The hub passes 70 N m of holding torque from a brake disc to a motor shaft, while the disc stays free to slide along it. The shaft's seat is 36.06 mm across with a 10 mm wide key standing 3 mm above it, and a shoulder stops the hub's front end. The disc is 3 mm thick and has 33 internal teeth of module 2, their tips on a 63 mm circle. It lies 9.5 to 12.5 mm behind that shoulder and is pushed on blind from the rear, up to 0.5 mm off centre. An armature with a 65 mm bore has its front face 14 mm behind the shoulder and creeps forward as linings wear. A ring of 74 mm bore surrounds the front part. 4,000 are needed a year.

Nobody can see the teeth meet, so the hub has a pilot at its rear end: 62.7 mm across, 5 mm long, with a 1.5 mm chamfer that catches a disc 0.5 mm off centre. The disc is then centred within 0.15 mm, and turning the shaft brings the teeth in.

The teeth are hobbed in 42CrMo4 on a turned and broached blank, 70 mm over the tips. They reach full height 12 mm behind the shoulder, 2 mm short of the armature, which leaves room for lining wear.

The 36 mm bore gives 0.06 mm of press. That is about 110 MPa over some 1,650 mm² beside the keyway, which at a friction of 0.12 holds over 350 N m, so the key is a safeguard. The hub is 17 mm long.

CAD program (FreeCAD, mm):

```python
"""Brake hub. z = 0 is the nose of its pilot."""

import math
import FreeCAD as App
import Part
from FreeCAD import Vector

LEAD_IN = 0.5
KEY_W = 10
KEY_H = 8
KEY_SINK = 5
HUB_SEAT_D = 36
HUB_MODULE = 2
HUB_TEETH = 33
HUB_L = 17
HUB_PILOT_D, HUB_PILOT_L, HUB_LEAD_IN = 62.7, 5, 1.5  # centres the disc before the teeth meet


def profile(points):
    """A half section through corners (radius, z), to be revolved about z."""
    corners = [Vector(r, 0, z) for r, z in points]
    return Part.Face(Part.makePolygon(corners + corners[:1]))


def keyway_top(bore, height, sink):
    return bore / 2 + height - sink + 0.3


def toothed(root, tip, play):
    """Involute teeth of 20 degrees, each flank one arc, thickened by play a side."""
    pitch_r = HUB_MODULE * HUB_TEETH / 2
    base = pitch_r * math.cos(math.radians(20))
    involute = lambda a: math.tan(a) - a
    half = lambda r: math.pi / 2 / HUB_TEETH + involute(math.radians(20)) - involute(math.acos(min(base / r, 1))) + play / r
    start = max(root, base)
    middle = (start + tip) / 2

    def at(r, side, tooth):
        a = tooth * 2 * math.pi / HUB_TEETH + side * half(r)
        return Vector(r * math.cos(a), r * math.sin(a), 0)

    edges = []
    for k in range(HUB_TEETH):
        if root < start:
            edges.append(Part.LineSegment(at(root, -1, k), at(start, -1, k)).toShape())
        edges.append(Part.Arc(at(start, -1, k), at(middle, -1, k), at(tip, -1, k)).toShape())
        edges.append(Part.LineSegment(at(tip, -1, k), at(tip, 1, k)).toShape())
        edges.append(Part.Arc(at(tip, 1, k), at(middle, 1, k), at(start, 1, k)).toShape())
        if root < start:
            edges.append(Part.LineSegment(at(start, 1, k), at(root, 1, k)).toShape())
        edges.append(Part.LineSegment(at(root, 1, k), at(root, -1, (k + 1) % HUB_TEETH)).toShape())
    return Part.Face(Part.Wire(edges))


HUB_TIP_R = HUB_MODULE * (HUB_TEETH + 2) / 2 + 0.01
HUB_POINTS = [(HUB_PILOT_D / 2 - HUB_LEAD_IN, 0), (HUB_PILOT_D / 2, HUB_LEAD_IN), (HUB_PILOT_D / 2, HUB_PILOT_L - 1), (HUB_TIP_R, HUB_PILOT_L), (HUB_TIP_R, HUB_L - LEAD_IN), (HUB_TIP_R - LEAD_IN, HUB_L)]
HUB_BORE = [(HUB_SEAT_D / 2 + LEAD_IN, HUB_L), (HUB_SEAT_D / 2, HUB_L - LEAD_IN), (HUB_SEAT_D / 2, LEAD_IN), (HUB_SEAT_D / 2 + LEAD_IN, 0)]

pitch_r = HUB_MODULE * HUB_TEETH / 2
part = toothed(pitch_r - 1.25 * HUB_MODULE, pitch_r + HUB_MODULE, 0).extrude(Vector(0, 0, HUB_L))
part = part.common(profile(HUB_POINTS + HUB_BORE).revolve(Vector(0, 0, 0), Vector(0, 0, 1), 360))
part = part.cut(Part.makeBox(keyway_top(HUB_SEAT_D, KEY_H, KEY_SINK), KEY_W, HUB_L, Vector(0, -KEY_W / 2, 0)))

result = part.removeSplitter()
Part.show(result)
```
